Cables and a hose reach the lift of a wafer robot through a drag chain. Its fixed end needs a bracket on the column's left post.

Origin: middle of the post's flat inner face. x points inward to the column's axis, 119.85 mm away; y points rearward.

- Post: 28 mm wide, with M3 threads at y = ±9.5 on one level.
- Chain: its fixed end sits on an anchor plate whose back lies on y = −41. Two M4 screws come rearward through it at x = 17.85 and 38.85, level with the post's threads.
- The chain's other run passes the post from x = 7.85 inward and y = 13 rearward. With the lift up, the bend's centre rises to the screws' level at y = −15.5; its inner radius is 28.5 mm.
- The column's cover has an inner radius of 131.85.

Allow 10 N downward for chain and lines, acting at y = −53.5. Nothing may rub or shed particles. We need 300 a year.

The anchor's plane lies 27 mm in front of the post's edge and square to its face, so the bracket is an L. Its foot lies on the post and runs forward to y = −41; its arm turns inward from there behind the anchor.

The foot is 5 mm thick, which leaves 2.85 mm to the moving run. Its M3 screws are countersunk, so nothing stands out toward the chain. The arm is 7 mm thick to give the anchor's M4 screws their thread, and 43 mm long, which leaves 2.5 mm beyond the last one. A radius of 6.5 mm fills the inner corner.

Both legs are 20 mm high, so the chain's bend passes round the arm with 1 mm to spare. At the post's edge the load bends the foot with 10 N × 39.5 mm / 333 mm³ = 1.2 MPa, so screws, threads and chain set the sizes, not strength.

The L is milled from 6061-T6 plate, which needs no bending tool and keeps the two faces square. It is tumbled to take off burrs, then anodised clear.

The part in CadQuery (millimetres):

```python
"""Chain bracket. Its origin lies on the left post's inner face."""

import cadquery as cq


def left_right(*points):
    return [(side * x, y) for side in (-1, 1) for x, y in points]


CLEARANCE = {2: 2.4, 3: 3.4, 4: 4.5, 5: 5.5, 6: 6.6}  # ISO 273 medium
FLAT_HEAD = 2.24  # ISO 10642, times the thread
COLUMN_D = 266.7
COVER_T = 1.5
FRAME_R = COLUMN_D / 2 - COVER_T
POST_W, POST_T = 28, 12
POST_X = FRAME_R - POST_T
CHAIN_X, CHAIN_Y, CHAIN_R = -91.5, -15.5, 38  # the middle of its bend
CHAIN_OUTSIDE, CHAIN_INSIDE, CHAIN_HOLE_PITCH = (19, 41), (15, 30), 21
CHAIN_HOLES = left_right((CHAIN_HOLE_PITCH / 2, 0))
ANCHOR_T = 3
FIXED_END_Y = CHAIN_Y - CHAIN_R + CHAIN_OUTSIDE[0] / 2
CHAIN_BRACKET_T, CHAIN_ARM_T, CHAIN_BRACKET_H = 5, 7, 20
POST_HOLE_PITCH = 19

reach, face = POST_X + CHAIN_X + CHAIN_INSIDE[1] / 2, FIXED_END_Y + ANCHOR_T

bracket = (
    cq.Workplane("XY", origin=(0, 0, -CHAIN_BRACKET_H / 2))
    .polyline([
        (0, face),
        (reach, face),
        (reach, face + CHAIN_ARM_T),
        (CHAIN_BRACKET_T, face + CHAIN_ARM_T),
        (CHAIN_BRACKET_T, POST_W / 2),
        (0, POST_W / 2),
    ])
    .close()
    .extrude(CHAIN_BRACKET_H)
    .edges(cq.selectors.NearestToPointSelector((CHAIN_BRACKET_T, face + CHAIN_ARM_T, 0)))
    .fillet(6.5)
)

# For the screws into the post; the chain's moving run passes these heads
bracket = (
    bracket.copyWorkplane(cq.Workplane("YZ", origin=(CHAIN_BRACKET_T, 0, 0)))
    .pushPoints(left_right((POST_HOLE_PITCH / 2, 0)))
    .cskHole(CLEARANCE[3], FLAT_HEAD * 3, 90, depth=CHAIN_BRACKET_T)
)

# For the anchor's screws
bracket = (
    bracket.copyWorkplane(cq.Workplane("XZ", origin=(POST_X + CHAIN_X, face, 0)))
    .pushPoints(CHAIN_HOLES)
    .hole(4, CHAIN_ARM_T)
)

result = bracket
```
